The front edge of a robot's damp wiping cloth has to stay on the belly while the robot drives, and come off by hand for washing.

The belly is flat ABS, 12 mm above the floor. The cloth's backing is looped fabric. Its straight front edge is 124 mm long and lies 1 mm ahead of the robot's centre; the cloth runs back from there. A suction plate begins 3.4 mm ahead of the centre, and nothing may get in its way. The cloth is 11 mm thick, and the robot should squeeze it by about 1 mm.

If the cloth snags, the wheels can pull with 12 N, along the floor. Two smaller holders at the rear corners help, but don't count on them. Water and floor cleaner get everywhere. 100,000 a year.

The backing is looped, so a strip of nylon hook tape holds it with no moving part, and the user just peels it off. Nylon hooks stand water and floor cleaner.

The strip is 100 x 14 mm. If it takes the whole 12 N alone, that is 12 / 1,400 mm2, or 9 kPa in shear, which is light work for hook tape. It is long and narrow because the front edge is where a forward-driving robot would peel the cloth back. It ends 12 mm short of the cloth at each side, so no hooks lie bare to gather hair.

It is 2 mm thick. With 11 mm of cloth under a belly at 12 mm, this gives the 1 mm of squeeze. The tape is die-cut with slightly rounded corners and stuck to the belly with its own adhesive, so the chassis needs no holes.

CAD program (build123d, mm):

```python
"""Long hook strip.

The origin is the middle of the hook face, 6 mm behind the robot's centre and 10 mm above the floor.
+y is forward, so the front edge lies flush with the cloth's; the face at z = 2 sticks to the belly.
"""

from build123d import *

DRAFT = 0.6
HOOK_THICK = 2
LONG_HOOK = (100, 14)


def rect(x0, x1, y0, y1, corner=0):
    with BuildSketch() as outline:
        with Locations(((x0 + x1) / 2, (y0 + y1) / 2)):
            if corner:
                RectangleRounded(abs(x1 - x0), abs(y1 - y0), corner)
            else:
                Rectangle(abs(x1 - x0), abs(y1 - y0))
    return outline.sketch


def centred(long, wide, corner=0):
    return rect(-long / 2, long / 2, -wide / 2, wide / 2, corner)


def faces_of(outlines):
    faces = [face for outline in (outlines if isinstance(outlines, list) else [outlines]) for face in outline.faces()]
    return [face if face.normal_at().Z > 0 else -face for face in faces]


def drafted(face, rise, draft):
    """One outline, raised with draft; a stepped one keeps its corners sharp."""
    if draft and (len(face.edges()) <= 4 or face.inner_wires()):
        return Solid.extrude_taper(face, rise, draft)
    solid = Solid.extrude(face, rise)
    return solid.draft(solid.faces().filter_by(Plane.XY, reverse=True), Plane.XY, draft) if draft else solid


def tapered(outlines, z0, z1, draft=DRAFT):
    """Solids that have these outlines at z0 and narrow by the draft toward z1."""
    solids = [drafted(face, (0, 0, abs(z1 - z0)), draft) for face in faces_of(outlines)]
    return [Pos(0, 0, z0) * (solid if z1 > z0 else solid.mirror(Plane.XY)) for solid in solids]


def prism(outlines, z0, z1, mode=Mode.ADD, draft=DRAFT):
    add(tapered(outlines, z0, z1, draft), mode=mode)


def plate(outlines, z0, z1, mode=Mode.ADD):
    prism(outlines, z0, z1, mode, 0)


with BuildPart() as strip:
    plate(centred(*LONG_HOOK, 0.5), 0, HOOK_THICK)

result = strip.part
```
